In a greenhouse robot's lift this part carries the force of a ball nut, up to 1,200 N up or down, to a carriage plate on the far side of a fixed column; 40 a year. From the screw's axis, the plate's back lies 106 mm ahead, with M6 screws 26 mm to each side in two rows 20 mm apart; the column is 30 mm wide from 31 to 66 mm ahead, its rail reaches 88 mm ahead, ties join the column from the left at several heights, and cable chains run 38 mm out on both sides. The nut has a 36 mm body and a 58 × 10 mm flange below with four M6 screws on a 47 mm circle, the flange may not hang under the part, though the 6 mm heads of its screws may, rubber buffers meet it from below (26 mm right, 48 mm ahead) and above (29 mm left, 19 mm ahead), and it holds a 10 × 3 mm magnet underneath, 26 mm right and 27 mm ahead.

The ties close the left side, so the part has to be a C that reaches round the column's right. I mill it from one block of 6061, 68 mm wide and 40 mm high, since a joint in the C would sit where it bends most.

The foot is 14 mm thick and leaves 4 mm to the rail. The arm is 16 mm wide, 3 mm from the column and 4 mm from the chain. Where it leaves the foot, 1,200 N at 92 mm bends it with 110 N m. Over 16 × 40 mm that is 26 MPa, with about 12 MPa of shear from the sideways offset.

The lower buffer strikes the middle of this arm. The nut's flange lies flush in a 10 mm deep counterbore, so it costs the lift no travel. The magnet gets a 3 mm pocket. Inner corners are rounded to 6.5 mm, so a stout cutter can reach through the full height.

The part in FreeCAD (millimetres):

```python
"""Nut yoke. Reaches from the carriage round the spine's right side to the ball nut; its open side passes the ties."""

import math
import FreeCAD as App
import Part
from FreeCAD import Vector

BLOCK_H = 40
SPINE_W, SPINE_Y, SPINE_BACK = 30, 46, 81
SCREW_Y = 112
CARRIAGE_BACK = SPINE_Y - BLOCK_H
YOKE_T, YOKE_HALF, YOKE_FOOT = 40, 34, 14
NUT_FLANGE_D, NUT_FLANGE_T = 58, 10  # the ball nut's flange lies flush in the yoke, which leaves the low buffer its whole stroke
LOW_SWITCH = (26, 85)
MAGNET_D = 10  # trips each limit switch before the yoke meets its buffer
MAGNET_SEAT = MAGNET_D + 0.2


def polar(r, angle):
    return r * math.cos(math.radians(angle)), r * math.sin(math.radians(angle))


def both(size, middle=0):
    return middle - size, middle + size


PITCH = {3: 0.5, 4: 0.7, 5: 0.8, 6: 1, 8: 1.25, 10: 1.5, 12: 1.75, 16: 2}

# size, length, grip: what they clamp
YOKE_SCREWS = (6, 16, 5.5)
NUT_SCREWS = (6, 20, NUT_FLANGE_T)


def rod(d, zs, centre=(0, 0)):
    return Part.makeCylinder(d / 2, zs[1] - zs[0], Vector(*centre, zs[0]))


def holes(places, way, d, depth):
    return [Part.makeCylinder(d / 2, depth, place, way) for place in places]


def thread_depth(screws):
    size, length, grip = screws
    return math.ceil(2 * (length - grip + 1.5 * PITCH[size])) / 2


def tapped(screws, seats, way, through=0):
    """Tapped holes under the grip: blind with their core holes, or through a wall of that thickness."""
    size, length, grip = screws
    starts = [seat + way * grip for seat in seats]
    cuts = holes(starts, way, size, through or thread_depth(screws))
    if not through:
        cuts += holes(starts, way, core(size), thread_depth(screws) + math.ceil(3.2 * PITCH[size]) / 2)
    return cuts


def core(size):
    return round(size - PITCH[size] + 0.001, 1)


def upright_edges(solid, x=None, y=None):
    """The edges along z that stand at the given x or y."""
    return [e for e in solid.Edges
            if e.BoundBox.ZLength > 1
            and (x is None or abs(e.CenterOfMass.x - x) < 1e-4)
            and (y is None or abs(e.CenterOfMass.y - y) < 1e-4)]


w, front, back, arm, seat = YOKE_HALF, CARRIAGE_BACK - SCREW_Y, 24, SPINE_W / 2 + 3, SPINE_BACK + 6 - SCREW_Y

piece = Part.makeBox(2 * w, back - front, YOKE_T, Vector(-w, front, 0))
piece = piece.makeFillet(8, upright_edges(piece, y=back))

# the open side, run out past the left face
foot = front + YOKE_FOOT
opening = Part.makeBox(arm + w + 10, seat - foot, YOKE_T, Vector(-w - 10, foot, 0))
opening = opening.makeFillet(6.5, upright_edges(opening, x=arm))
piece = piece.cut(opening)

piece = piece.cut(rod(36.2, (0, YOKE_T)))
piece = piece.cut(rod(NUT_FLANGE_D + 1, (0, NUT_FLANGE_T)))
piece = piece.cut(rod(MAGNET_SEAT, (0, 3), (LOW_SWITCH[0], LOW_SWITCH[1] - SCREW_Y)))

nut_seats = [Vector(*polar(23.5, a), 0) for a in (22.5, 157.5, 202.5, 337.5)]
left_seats, right_seats = ([Vector(x, front - 5.5, z) for z in both(10, YOKE_T / 2)] for x in both(26))
cuts = tapped(NUT_SCREWS, nut_seats, Vector(0, 0, 1))
cuts += tapped(YOKE_SCREWS, left_seats, Vector(0, 1, 0), YOKE_FOOT)
cuts += tapped(YOKE_SCREWS, right_seats, Vector(0, 1, 0))
for hole in cuts:
    piece = piece.cut(hole)

result = piece.removeSplitter()
Part.show(result)
```
